- The flexible wall of an artificial lung in a patient simulator. A motor moves the lung's floor away from its fixed lid to draw air in.
- Datum: the lung's axis, with z = 0 at the floor's lower shoulder when the lung is empty.
- Seats on floor and lid: 90 mm across and 9 mm long, each with a strap 4.8 mm wide to tie the wall on. From shoulder to shoulder they are 60 mm apart when empty and 120 mm when full.
- Volume drawn in: at least 0.4 litre.
- Room: free to a radius of 60 mm.
- Pressure: up to 0.1 bar. The wall should resist the motor as little as possible.
- Moist air, thousands of breaths a day.
- 200 a year, two in each simulator.

The wall must double its length with little force, so it has to unfold, not stretch. Six folds at 7 mm pitch between two 9 mm cuffs make exactly the empty length of 60 mm.

When the lung is full each fold opens to 17 mm. Its two flanks are about 11 mm long each, so they are still not drawn straight. The folds are 114 mm across, 3 mm inside the free radius. The mean bore of 101 mm over 60 mm of stroke moves 0.48 litre.

EPDM stands moisture and flexing, and 1.2 mm of it, or 1.35 mm in the flanks, folds easily. The part is pressed in a split mould round a core and blown off. For that the 90 mm cuff must pass over a core of 111.6 mm, a stretch of 24 %. The crests are rounded, so they crack less easily as they flex. The roots flex as much, and each breath pulls open their corners on the outside, where cracks would start if they were sharp. So the roots are rounded like the crests: 0.3 mm outside, in the groove, and 1.4 mm inside.

The model, in build123d:

```python
"""Bellows, drawn empty. The floor's shoulder, the brief's z = 0, lies at z = 90 here."""

import math
from build123d import *

BELLOWS_D, BELLOWS_WALL, BELLOWS_FOLDS, FOLD_PITCH, CUFF_D, CUFF = 114, 1.2, 6, 7, 90, 9
LUNG_FLOOR_Z = 90


def outline(points):
    """A face through (u, v) points; a third number rounds that corner."""
    face = Face(Wire.make_polygon([p[:2] for p in points]))
    for u, v, *r in points:
        if r:
            face = face.fillet_2d(r[0], [min(face.vertices(), key=lambda c: math.hypot(c.X - u, c.Y - v))])
    return face


def turned(profile, mode=Mode.ADD):
    """Revolves an outline of (radius, z) points."""
    with BuildSketch(Plane.XZ) as section:
        add(outline(profile))
    revolve(section.sketch, Axis.Z, mode=mode)


CUFF_TOP = LUNG_FLOOR_Z + 2 * CUFF + BELLOWS_FOLDS * FOLD_PITCH


def bellows_line(out):
    """The inside (0) or the outside (1) of the bellows' wall, from the lower cuff up."""
    cuff, crest, start = CUFF_D / 2 + out * BELLOWS_WALL, BELLOWS_D / 2 - (1 - out) * BELLOWS_WALL, LUNG_FLOOR_Z + CUFF
    at_crest, at_root = 0.3 + 1.1 * out, 1.4 - 1.1 * out  # radii: each bend has the small one on its hollow side
    points = [(cuff, LUNG_FLOOR_Z)]
    for k in range(BELLOWS_FOLDS):
        z, root, tip = start + k * FOLD_PITCH, 1.6 - out * BELLOWS_WALL, 0.4 + out * BELLOWS_WALL
        points += [(cuff, z + root, at_root), (crest, z + FOLD_PITCH / 2 - tip, at_crest), (crest, z + FOLD_PITCH / 2 + tip, at_crest), (cuff, z + FOLD_PITCH - root, at_root)]
    return points + [(cuff, CUFF_TOP)]


with BuildPart() as bellows:
    turned(bellows_line(1) + bellows_line(0)[::-1])

result = bellows.part
```
